One arm of a quadcopter frame, clamped at its root between two plates with a motor on its other end. The same arm must fit all four corners. Datum: the inner clamp screw, x outwards along the arm, mm.

- M3 clamp screws at x = 0 and 16.5; the gap between the plates is 6, with at most 0.1 to take up
- Motor centre at x = 103.5: 28 across, M3 on circles of 16 to 19; its shaft end needs a space 8 across and 3 deep
- The frame's centre plane crosses the axis at x = -12.55, 37.15° off square; the opposite arm's root meets it there
- A 2 mm hex key passes the root at x = 7.36, 1.0 to one side or the other
- Posts beside the clamp stand 7 from the axis
- 18 N thrust; 100 N crash knock at the motor
- Wet grass; cheap as a spare; 3,200 a year

The outer screw hole is the weak section: 100 N x 87 mm on about 46 mm³ gives 189 MPa. PPS-GF40 bends to about 280 MPa with its fibres lengthwise, so I mould the arm solid and gate it at the root. PPS hardly swells in the wet, which keeps the clamped thickness.

The shank is 12 mm wide and flares gently into the motor pad. The tip runs 20.8 mm past the motor's centre, so an end-on blow meets it before the 28 mm motor. The sides have 2° of draft and rounded edges.

Precision comes from one milling set-up: root thickness, mitres, 3.15 mm screw holes, motor slots and shaft bowl. A blank moulded at the finished 6 mm would leave nothing to face off the root, so I mould 0.3 mm more onto the root's upper face, to just past the plates, and mill it back to 6 mm. The root has a mitre on each side and everything is symmetrical about the axis, so one arm suits left and right. For the same reason the key hole lies on the axis, and is 4.5 mm wide to reach a screw on either side.

The part in build123d (millimetres):

```python
"""Arm."""

from math import asin, atan2, cos, hypot, sin
from build123d import *

ARM_T = 6
M3_CLEAR = 3.2
KEY_HOLE = 4.5  # in the arm: a key reaches the stack screw while the arm is in
MOTOR_SPAN, MOTOR_BASE = 185, 145
SMALL_STACK, STACK = 20, 30.5  # the standard 20 x 20 and 30.5 x 30.5 board patterns
CLAMP_PITCH = 16.5
INNER_SCREW = Vector(SMALL_STACK / 2, SMALL_STACK / 2)
STACK_SCREW = Vector(STACK / 2, STACK / 2)
MOTOR = Vector(MOTOR_SPAN / 2, MOTOR_BASE / 2)
ARM_WAY = (MOTOR - INNER_SCREW).normalized()
ARM_L = (MOTOR - INNER_SCREW).length
ARM_W, ARM_EDGE_R, ARM_DRAFT = 12, 1.4, 2
SEAM_H, SEAM_PROUD = 0.4, 0.15  # the mould's parting line, all round the edge
HORN_X, HORN_Y, HORN_R = 6.6, 7.2, 2.5  # the four corners of the motor pad
PAD_WAIST, PAD_WAIST_R = 8.4, 12
NECK_X, NECK_R = 25, 42  # where the shank begins to flare, from the motor
TIP_L, TIP_R = 20.8, 4.5
MOTOR_SLOT_FROM, MOTOR_SLOT_TO = 7.5, 9.5  # radii: drawn out to take the standard M3 motor patterns of 16 to 19
BOWL_D, BOWL_DEPTH, BOWL_R = 8, 3, 2  # clears the motor's shaft and clip
ROOT_PLAY, ROOT_NOSE, ROOT_R = 0.05, 1, 2
ROOT_STOCK = 0.5  # moulded onto the mitres, and cut off in the same set-up as the holes
FACE_STOCK = 0.3  # moulded onto the root's upper face, and milled off to ARM_T in that set-up too
FACE_L, FACE_INSET = 24, 1.7  # this stock runs to just past the plates, and stands inside the rounded edges
ROOT_HOLE = 3.15
KEY_X = (STACK_SCREW - INNER_SCREW).dot(ARM_WAY)


def mitre(y):
    """How far along the arm its root ends, at y beside its axis."""
    return (ROOT_PLAY / 2 - INNER_SCREW.X + abs(y) * ARM_WAY.Y) / ARM_WAY.X


def root_corner(y):
    """A corner of the root as it is moulded."""
    return (mitre(y) + (ROOT_R - ROOT_STOCK) / ARM_WAY.X, y, ROOT_R)


ARM_HALF = [root_corner(ARM_W / 2 - ROOT_R), (ARM_L - NECK_X, ARM_W / 2 + NECK_R, -NECK_R), (ARM_L - HORN_X, HORN_Y, HORN_R),
            (ARM_L, PAD_WAIST + PAD_WAIST_R, -PAD_WAIST_R), (ARM_L + HORN_X, HORN_Y, HORN_R)]
ARM_OUTLINE = [root_corner(0)] + [(x, -y, r) for x, y, r in ARM_HALF] + [(ARM_L + TIP_L - TIP_R, 0, TIP_R)] + ARM_HALF[::-1]
ROOT_CUT = [(mitre(y), y) for y in (-ARM_W, -ROOT_NOSE / 2, ROOT_NOSE / 2, ARM_W)]
HANGING = (Align.CENTER, Align.CENTER, Align.MAX)


def outline(circles):
    """The sketch inside a string that is drawn tight along the circles."""
    spans = []
    for (x0, y0, r0), (x1, y1, r1) in zip(circles, circles[1:] + circles[:1]):
        heading = atan2(y1 - y0, x1 - x0) + asin((r0 - r1) / hypot(x1 - x0, y1 - y0))
        outward = Vector(sin(heading), -cos(heading))
        spans.append((Vector(x0, y0) + outward * r0, Vector(x1, y1) + outward * r1))
    with BuildSketch() as sketch:
        with BuildLine():
            for (start, end), (onward, _) in zip(spans, spans[1:] + spans[:1]):
                Line(start, end)
                TangentArc(end, onward, tangent=end - start)
        make_face()
    return sketch.sketch


def root_face():
    """The flat of the root's upper face, to just past the plates."""
    side = ARM_W / 2 - ROOT_R
    corners = [root_corner(0), root_corner(-side), (FACE_L, -side, ROOT_R), (FACE_L, side, ROOT_R), root_corner(side)]
    return outline([(x, y, r - FACE_INSET) for x, y, r in corners])


def make_arm_blank():
    """The arm as it leaves the mould, parted at half its finished thickness."""
    with BuildPart() as blank:
        extrude(outline([(x, y, r - SEAM_PROUD) for x, y, r in ARM_OUTLINE]), amount=ARM_T / 2, taper=ARM_DRAFT)
        fillet(blank.edges().group_by(Axis.Z)[-1], ARM_EDGE_R)
        extrude(outline(ARM_OUTLINE), amount=SEAM_H / 2)
        mirror(about=Plane.XY)
        extrude(root_face(), amount=ARM_T / 2 + FACE_STOCK)
    return blank.part


def motor_slots():
    with BuildSketch() as slots:
        with Locations((ARM_L, 0)):
            with PolarLocations((MOTOR_SLOT_FROM + MOTOR_SLOT_TO) / 2, 4, start_angle=45):
                SlotCenterToCenter(MOTOR_SLOT_TO - MOTOR_SLOT_FROM, M3_CLEAR)
    return slots.sketch


with BuildPart() as arm:
    add(make_arm_blank())
    with Locations((ARM_L, 0, ARM_T / 2)):
        Cylinder(BOWL_D / 2, BOWL_DEPTH, align=HANGING, mode=Mode.SUBTRACT)
    fillet(arm.edges(Select.LAST).filter_by(GeomType.CIRCLE).sort_by(Axis.Z)[0], BOWL_R)
    extrude(motor_slots(), amount=ARM_T, both=True, mode=Mode.SUBTRACT)
    with BuildSketch(Plane.XY.offset(ARM_T / 2)):
        add(root_face())
    extrude(amount=ARM_T, mode=Mode.SUBTRACT)  # faces the root to its thickness
    with BuildSketch():
        Polygon(*ROOT_CUT, (-2 * ARM_W, ARM_W), (-2 * ARM_W, -ARM_W), align=None)
    extrude(amount=ARM_T, both=True, mode=Mode.SUBTRACT)
    with Locations((0, 0, ARM_T / 2), (CLAMP_PITCH, 0, ARM_T / 2)):
        Hole(ROOT_HOLE / 2)
    with Locations((KEY_X, 0, ARM_T / 2)):
        Hole(KEY_HOLE / 2)

result = arm.part
```
